House the relay board of an underwater vehicle that works at 10 m depth. The box will be filled with polyurethane resin, which must bond to it and cover every live part by at least 3 mm.

Datum: the centre of the board's underside. The board is 47.4 × 70.4 × 1.6 mm with 4.7 mm corners. Relays stand 12.3 mm above the datum and pins reach 1.6 mm below. Its short ends are free of parts for 2.7 mm and notched in the middle.

Cables enter through glands on the long axis, 6.5 mm above the datum: M12 × 1.5 at the top and M16 × 1.5 at the bottom, each reaching 6.8 mm in. The lid's underside lies 19.5 mm above the datum. Its spigot is 47.6 × 70.6 mm and 3.3 mm deep, and four 2.5 mm screws, 12 mm long, sit at ±22.5 and ±37.5 mm.

Straps hold it to a post. 50 a year.

The resin fills the box, so the walls don't resist depth alone; they have to hold glands, screws and board. I mill the box from an ABS block: resin bonds to it once it is scuffed, and fifty a year don't pay for a mould.

The pocket is 48 × 71 mm, which leaves the board 0.3 mm all round, with 5 mm corners for a stout cutter. Below the board it shortens to 65 mm. That leaves a 3 mm ledge at each end for the board's bare edges, and a well 5.5 mm deep. The pins then have 3.9 mm of resin under them.

Outside it is 54 × 83 × 28 mm. The side walls and floor are 3 mm. The end walls are 6 mm, because the gland threads and lid screws need the material. Both gland holes open opposite the board's notches, and the resin runs through those notches into the well. The screws' pilot holes are 1.9 mm and 10.5 mm deep. The back edges are rounded to 1.5 mm, so the straps lie over them without being cut.

CAD program (build123d, mm):

```python
"""Stern box. The origin is the middle of its back, z runs toward the lid and y toward the top gland. The brief's datum, the board's underside, lies at z = 8.5."""

from build123d import *

BOX_WIDTH = 54
BOX_HEIGHT = 83
BOX_DEPTH = 28
BOX_CORNER = 2.5
BOX_EDGE = 1.5
ROOM_WIDTH, ROOM_HEIGHT, ROOM_CORNER, BOX_FLOOR = 48, 71, 5, 3
LEDGE_Z, WELL_HEIGHT = 8.5, 65
LID_SCREW_X, LID_SCREW_Y = 22.5, 37.5
LID_PILOT_D = 1.9
LID_PILOT_DEPTH = 10.5
GLAND_Z = 15
TOP_GLAND = 12
BOTTOM_GLAND = 16
GLAND_HOLE_DEPTH = (BOX_HEIGHT - WELL_HEIGHT) / 2
PORT, STARBOARD = SIDES = (1, -1)
BOW, STERN = ENDS = (-1, 1)
LID_SCREWS = [(s * LID_SCREW_X, e * LID_SCREW_Y) for s in SIDES for e in ENDS]
GLANDS = [((0, BOX_HEIGHT / 2, GLAND_Z), (0, 1, 0), TOP_GLAND), ((0, -BOX_HEIGHT / 2, GLAND_Z), (0, -1, 0), BOTTOM_GLAND)]


def box_room(top):
    """The room for the board, and a well under it between two ledges."""
    with BuildPart() as room:
        with BuildSketch(Plane.XY.offset(LEDGE_Z)):
            RectangleRounded(ROOM_WIDTH, ROOM_HEIGHT, ROOM_CORNER)
        extrude(amount=top - LEDGE_Z)
        with BuildSketch(Plane.XY.offset(BOX_FLOOR)):
            RectangleRounded(ROOM_WIDTH, WELL_HEIGHT, ROOM_CORNER)
        extrude(amount=LEDGE_Z - BOX_FLOOR)
    return room.part


with BuildPart() as box:
    with BuildSketch():
        RectangleRounded(BOX_WIDTH, BOX_HEIGHT, BOX_CORNER)
    extrude(amount=BOX_DEPTH)
    fillet(box.edges().group_by(Axis.Z)[0], BOX_EDGE)
    add(box_room(BOX_DEPTH), mode=Mode.SUBTRACT)
    with Locations(*[(x, y, BOX_DEPTH) for x, y in LID_SCREWS]):
        Hole(LID_PILOT_D / 2, depth=LID_PILOT_DEPTH)
    for at, way, thread in GLANDS:
        with Locations(Plane(at, z_dir=way)):
            Hole(thread / 2, depth=GLAND_HOLE_DEPTH)

result = box.part
```
